A gripper's piston lifts this piece by 10 mm to spread two jaws by 8 mm each, and lowers it to pull them shut, with up to 769 N upward and 713 N downward, which one jaw may take alone. Take Z from its lower end on the piston axis, in the lowered position: a pressed bush of 9.48 bore surrounds it from Z 14.5 to 20 with an X-ring for a 9.5 rod just below, a pocket 11 x 35 has its floor at Z 20.2, and a cover lies at Z 39. Each jaw has an oblique T-slot, 9.8 wide with a 5.5 neck, whose lip back, pulling face and pushing face lie at Y 2.56, 6.40 and 11.53 at Z 28.5 and run outward 0.8 mm per mm downward. The piston is clamped to the lower end by an M5 screw that reaches 8.5 mm into it; the chamber is greased, and the yearly need is 1,000.

Rod and ramps are one piece, so no joint between them can work loose. 16MnCr5 is case-hardened because both the rod and the hooks slide under load. The rod is turned on a sawn length of flat bar, the hooks are milled from both flanks, and the running faces are ground.

The rod is 9.44 mm in diameter, 0.04 mm free in its bush, with a 30° lead-in for the seal. A 9.2 mm grinding relief under the head starts at Z 19.7, where the bush's bearing face ends.

The head is 8 mm high, so its top stays 0.5 mm under the cover when raised. Its hooks are 9.5 mm wide and 3.9 mm thick, cut off at Y 15, on a 4 mm web, with 0.1 mm of play in the jaws' slots. The web roots have 0.6 mm radii, and chamfers round the soles help the hooks into the jaws.

The part in CadQuery (millimetres):

```python
"""Wedge."""

import math
import cadquery as cq

M5 = 5
PITCH = {M5: 0.8}
TAP_DRILL = {M5: 4.2}
DRILL_POINT = 140
RUN_OUT = 2  # pitches of drilled hole beyond a thread
EDGE = 0.3  # margin for picking the edges at the web's roots
JAW_STROKE = 8
PISTON_STROKE = 10
SLOPE = JAW_STROKE / PISTON_STROKE
RAMP = math.degrees(math.atan(SLOPE))  # from the piston's axis
ROOT_R = 0.6  # at the roots of the web
ROD_D = 9.5  # the rod that an AS568-012 X-ring is made for
ROD_L, ROD_PLAY, ROD_THREAD = 20.5, 0.06, 10
ROD_LEAD = 0.8  # length of the 30 degree lead-in for the seal
RELIEF_D, RELIEF_W = 9.2, 0.8  # stays above the bush's bearing face
HEAD_L, HEAD_W, HEAD_H, WEB_W = 30, 9.5, 8, 4
PUSH_FACE = 9
PULL_FACE = 5
CORE_FACE = 1.6
HOOK_PLAY, HOOK_LEAD = 0.1, 0.5
HOOK_OUTER, HOOK_INNER = PUSH_FACE - HOOK_PLAY / 2, PULL_FACE + HOOK_PLAY / 2
WEDGE_H = ROD_L + HEAD_H
TAN_30 = math.tan(math.radians(30))


def point_length(d):
    """Length of a drill's point."""
    return d / 2 / math.tan(math.radians(DRILL_POINT / 2))


def drilled_for(size, thread):
    """Full-diameter depth of the hole for a blind thread."""
    return thread + RUN_OUT * PITCH[size]


def ramp_y(face, below):
    """Y of a ramp face, so far below the top of the wedge."""
    return face / math.cos(math.radians(RAMP)) + SLOPE * below


def ramp_band(inner, outer, top, z0, z1):
    """Corners (y, z) of the band between two ramp faces from z0 to z1, with the wedge's top at top."""
    return [(ramp_y(face, top - z), z) for face, z in ((inner, z0), (outer, z0), (outer, z1), (inner, z1))]


def tapped_shape(size, thread):
    """A drilled hole up from z = 0 with its point, and the wider thread."""
    d, depth = TAP_DRILL[size], drilled_for(size, thread)
    return (
        cq.Workplane("XZ")
        .polyline([(0, 0), (size / 2, 0), (size / 2, thread), (d / 2, thread), (d / 2, depth), (0, depth + point_length(d))])
        .close()
        .revolve(360, (0, 0, 0), (0, 1, 0))
    )


wedge = cq.Workplane("XY", origin=(0, 0, ROD_L)).box(HEAD_W, HEAD_L, HEAD_H, centered=(True, True, False))

# Ramps that push the jaws open
ramp = (
    cq.Workplane("YZ")
    .polyline(ramp_band(HOOK_OUTER, HEAD_L, WEDGE_H, ROD_L, WEDGE_H))
    .close()
    .extrude(HEAD_W, both=True)
)
wedge = wedge.cut(ramp).cut(ramp.mirror("XZ"))

# Grooves in both flanks leave the hooks that pull them shut
for side in (-1, 1):
    groove = (
        cq.Workplane("YZ", origin=(side * WEB_W / 2, 0, 0))
        .polyline(ramp_band(CORE_FACE, HOOK_INNER, WEDGE_H, ROD_L, WEDGE_H))
        .close()
        .extrude(side * HEAD_W)
    )
    wedge = wedge.cut(groove).cut(groove.mirror("XZ"))
wedge = (
    wedge.edges("#X and (not |Y)")
    .filter(lambda edge: abs(edge.Center().x) < WEB_W / 2 + EDGE)
    .fillet(ROOT_R)
)

# Lead-ins round the soles of the hooks
wedge = (
    wedge.faces("<Z")
    .edges()
    .filter(lambda edge: abs(edge.Center().y) > ramp_y(HOOK_INNER, HEAD_H) + HOOK_LEAD)
    .chamfer(HOOK_LEAD)
)

# Rod with a lead-in for its seal, a grinding relief and the thread for the piston screw
r = (ROD_D - ROD_PLAY) / 2
rod = (
    cq.Workplane("XZ")
    .polyline([
        (0, 0),
        (r - ROD_LEAD * TAN_30, 0),
        (r, ROD_LEAD),
        (r, ROD_L - RELIEF_W),
        (RELIEF_D / 2, ROD_L - RELIEF_W + (r - RELIEF_D / 2) / TAN_30),
        (RELIEF_D / 2, ROD_L),
        (0, ROD_L),
    ])
    .close()
    .revolve(360, (0, 0, 0), (0, 1, 0))
)
wedge = wedge.union(rod).cut(tapped_shape(M5, ROD_THREAD))

result = wedge
```
